Eight wires of a data cable are punched down into this insulating block, which stands on a circuit board behind an RJ45 jack. It holds eight flat metal forks in a row running front to back, 4.1 mm apart, and the wires cross the row. The forks are 0.5 mm thick, 3.6 mm wide at most and 8 mm high above their shoulders, with a shank 1.4 mm wide below. They stand at 45 degrees to the wires, each pair of forks turned 90 degrees from the next. Wires are 1.0 to 1.5 mm over the insulation and must stay put after an LSA or 110 tool has struck with up to 150 N. The next block is 16.9 mm to the side, with 5.6 mm screw heads midway between, and cable pairs run there too. There is 37 mm of length and 20 mm of height. 720,000 a year; the moulds open straight.

The side room is for the cable pairs, so the block should be narrow. A 45-degree fork 3.6 mm wide fits a 3 mm square cell along its diagonal. With walls of 1.5 mm the block is 6 mm wide, which leaves an aisle of 10.9 mm. Eight cells at 4.1 mm make it 33.8 mm long, with 1.1 mm between cells.

PBT-GF30 V0 is stiff under the tool and stands soldering. All hollows open upwards or go straight through the floor, so the mould needs no slide.

The floor is 1.5 mm thick. Its slots are 1.34 mm long for the 1.4 mm shanks, so the forks are held by a press fit until they are soldered.

Each wire lies in a slot 1.5 mm wide that ends 6.5 mm above the board, where its floor stops the wire. Small ribs narrow the slot to 0.9 mm and bite into even the thinnest insulation. Between the two wires of a pair a point 1.5 mm high parts them as they are laid in.

CAD program (FreeCAD, mm):

```python
"""IDC housing."""

import math

import FreeCAD as App
import Part
from FreeCAD import Vector

stitch = 0.06  # a contact's shank is so much wider than its slot
idc_size = (6, 33.8, 11)
idc_cell = 3
idc_floor = 1.5
idc_point = 1.5
pair_pitch, wire_pitch, wire_slot, wire_seat, wire_rib = 8.2, 4.1, 1.5, 6.5, 0.3
fork_t = 0.5
fork_shank = 1.4
pair_ys = [(p - 1.5) * pair_pitch for p in range(4)]
forks = [(y + s * wire_pitch / 2, 45 * (-1) ** p) for p, y in enumerate(pair_ys) for s in (-1, 1)]
draft = 0.5
slope = math.tan(math.radians(draft))


def line(a, b):
    return Part.LineSegment(a, b).toShape()


def arc(a, b, c):
    return Part.Arc(a, b, c).toShape()


def rounded_rect(dx, dy, r, y, z, grow):
    """Rectangle with round corners about (0, y), grown outwards by grow."""
    arcs = []
    for i, (sx, sy) in enumerate([(1, 1), (-1, 1), (-1, -1), (1, -1)]):
        centre = Vector(sx * (dx / 2 - r), y + sy * (dy / 2 - r), z)
        pts = []
        for deg in (90 * i, 90 * i + 45, 90 * i + 90):
            t = math.radians(deg)
            pts.append(centre + Vector(math.cos(t), math.sin(t), 0) * (r + grow))
        arcs.append(pts)
    edges = []
    for i, pts in enumerate(arcs):
        edges.append(arc(*pts))
        edges.append(line(pts[2], arcs[(i + 1) % 4][0]))
    return Part.Wire(edges)


def wire_outline(y, z, grow):
    """Slot for one wire with its four ribs, grown outwards by grow."""
    half = wire_slot / 2
    rib_x = (w + idc_cell) / 4
    r = wire_rib
    k = grow * math.sqrt(0.5)
    edges = []
    for s in (1, -1):

        def p(px, py):
            return Vector(s * px, y + s * py, z)

        last = p(-w / 2, half + grow)
        for x in (-rib_x, rib_x):  # ribs bite into the insulation
            a = p(x - r, half + grow)
            b = p(x - r + grow, half)
            c = p(x + r - grow, half)
            d = p(x + r, half + grow)
            edges.append(line(last, a))
            edges.append(arc(a, p(x - r + k, half + k), b))
            edges.append(arc(b, p(x, half - r + grow), c))
            edges.append(arc(c, p(x + r - k, half + k), d))
            last = d
        end = p(w / 2, half + grow)
        edges.append(line(last, end))
        edges.append(line(end, p(w / 2, -half - grow)))
    return Part.Wire(edges)


w, l, h = idc_size
top = h + idc_point
block = Part.makeLoft(
    [rounded_rect(w, l, 0.5, 0, 0, 0), rounded_rect(w, l, 0.5, 0, top, -top * slope)],
    True,
    True,
)

# a point between the two wires of each pair parts them
points = Part.makeBox(2 * w, l, idc_point, Vector(-w, -l / 2, h))
point_base = (wire_pitch - wire_slot - 0.1) / 2
point_tip = point_base - idc_point / math.tan(math.radians(58))
trapezoids = []
for y in pair_ys:
    profile = Part.makePolygon(
        [
            Vector(-w, y - point_base, h),
            Vector(-w, y + point_base, h),
            Vector(-w, y + point_tip, top),
            Vector(-w, y - point_tip, top),
            Vector(-w, y - point_base, h),
        ]
    )
    trapezoids.append(Part.Face(profile).extrude(Vector(2 * w, 0, 0)))
block = block.cut(points.cut(trapezoids))

cells = [
    Part.makeLoft(
        [
            rounded_rect(idc_cell, idc_cell, 0.25, y, idc_floor, 0),
            rounded_rect(idc_cell, idc_cell, 0.25, y, idc_floor + h, h * slope),
        ],
        True,
        True,
    )
    for y, _ in forks
]
block = block.cut(cells)

hair = 0.001  # the rib edges start all but sharp at the seat and round off upwards
wires = [
    Part.makeLoft(
        [wire_outline(y, wire_seat, hair), wire_outline(y, h, (h - wire_seat) * slope)],
        True,
        True,
    )
    for y, _ in forks
]
block = block.cut(wires)

shanks = []
for y, a in forks:
    size = fork_shank - stitch
    shank = Part.makeBox(size, fork_t, idc_floor, Vector(-size / 2, -fork_t / 2, 0))
    shank.Placement = App.Placement(Vector(0, y, 0), App.Rotation(Vector(0, 0, 1), a))
    shanks.append(shank)
block = block.cut(shanks)

result = block.removeSplitter()
Part.show(result)
```
